This is the intermediate gear of a greased toy gearbox, loose on a fixed 1.5 mm steel shaft, and it should slow the drive by about 3.9 on its input side and 3.3 on its output side. With distances along the shaft from the gearbox's middle plane, an acetal pinion (9 teeth, module 0.5, shift +0.3) drives it from 10.92 mm away at 5.9 to 9.4 mm with up to 3.67 N, and it drives an acetal wheel (33 teeth, module 0.6, shift −0.3) 12.82 mm away at 1.5 to 5.2 mm. The case leaves a 9.4 mm radius free up to 9.2 mm and has a boss face at 12.7 mm, an 8.8 mm radius disc turns about the driving pinion's axis between 9.48 and 11.6 mm, a mirrored gear starts at the middle plane, and yearly need is 100,000.

The ratios and centre distances give 35 teeth of module 0.5 for the wheel and 10 teeth of module 0.6 for the pinion. The pinion is shifted out by 0.3 module to thicken its roots, and the wheel in by as much to suit its mate.

The pinion carries the larger force: 3.67 × 8.75 / 3 = 10.7 N. Over the 3.7 mm of shared face that is about 10.7 / (3.7 × 0.6 × 0.3) = 16 MPa, which nylon bears. Nylon also avoids running acetal on acetal in both meshes.

The wheel sits at 6.0 to 8.6 mm, 0.9 mm under the neighbouring disc, and its 9.1 mm tip radius fits the room in the case. Beyond it only a 4 mm hub goes on, which passes the disc's edge. The hubs run from 0.15 to 12.5 mm, so a long 1.65 mm bore keeps the wheel from tilting. The mould parts between pinion and wheel, and both draw straight.

The part in FreeCAD (millimetres):

```python
"""Middle gear."""

import math
import FreeCAD as App
import Part
from FreeCAD import Vector


class Gear:
    def __init__(self, module, teeth, shift, addendum, thinning):
        self.module = module
        self.teeth = teeth
        self.shift = shift
        self.addendum = addendum
        self.thinning = thinning


DRAFT = 0.6
PRESSURE_ANGLE = 20
MIDDLE_WHEEL = Gear(0.5, 35, -0.3, 0.95, 0.07)
MIDDLE_PINION = Gear(0.6, 10, 0.3, 0.85, 0.07)
SHAFT_BORE = 1.65
GEAR_HUB_D = 4
GEAR_HUB_X = (0.15, 12.5)
MIDDLE_X = (1, 6, 8.6)  # pinion, wheel
FAR = 100
TAPER = math.tan(math.radians(DRAFT))


def polar(radius, degrees):
    return Vector(radius * math.cos(math.radians(degrees)), radius * math.sin(math.radians(degrees)), 0)


def cone(d, z0, z1):
    """A round of diameter d at z0, which narrows by the draft toward z1."""
    height = abs(z1 - z0)
    return Part.makeCone(d / 2, d / 2 - height * TAPER, height, Vector(0, 0, z0), Vector(0, 0, z1 - z0))


def half_tooth(gear, radius):
    """Half the angle that an involute tooth takes at that radius, in radians."""
    angle, pitch = math.radians(PRESSURE_ANGLE), gear.module * gear.teeth / 2

    def involute(r):
        lean = math.acos(min(pitch * math.cos(angle) / r, 1))
        return math.tan(lean) - lean

    thick = gear.module * (math.pi / 2 + 2 * gear.shift * math.tan(angle)) - gear.thinning
    return thick / (2 * pitch) + involute(pitch) - involute(radius)


def gear_outline(gear):
    """Involute teeth, one of them on +x."""
    angle = math.radians(PRESSURE_ANGLE)
    pitch = gear.module * gear.teeth / 2
    base = pitch * math.cos(angle)
    tip = pitch + gear.module * (gear.addendum + gear.shift)
    root = pitch - gear.module * (1.25 - gear.shift)
    half = lambda r: math.degrees(half_tooth(gear, r))
    foot, step = max(base, root), 360 / gear.teeth
    edges = []
    for k in range(gear.teeth):
        for way in (-1, 1):
            flank = [polar(r, k * step + way * half(r)) for r in (root, foot, (foot + tip) / 2, tip)]
            edges.append(Part.Arc(*flank[1:]).toShape())
            if foot > root:
                edges.append(Part.makeLine(*flank[:2]))
        edges.append(Part.makeLine(polar(tip, k * step - half(tip)), polar(tip, k * step + half(tip))))
        edges.append(Part.makeLine(polar(root, k * step + half(root)), polar(root, (k + 1) * step - half(root))))
    return Part.Face(Part.Wire(Part.sortEdges(edges)[0]))


def teeth(gear, z0, z1):
    outline = gear_outline(gear).translated(Vector(0, 0, z0))
    return outline.extrude(Vector(0, 0, z1 - z0))


gear = teeth(MIDDLE_PINION, *MIDDLE_X[:2])
gear = gear.fuse(teeth(MIDDLE_WHEEL, *MIDDLE_X[1:]))
for end in GEAR_HUB_X:
    gear = gear.fuse(cone(GEAR_HUB_D, MIDDLE_X[1], end))
gear = gear.cut(Part.makeCylinder(SHAFT_BORE / 2, FAR, Vector(0, 0, -FAR / 2)))

result = gear.removeSplitter()
Part.show(result)
```
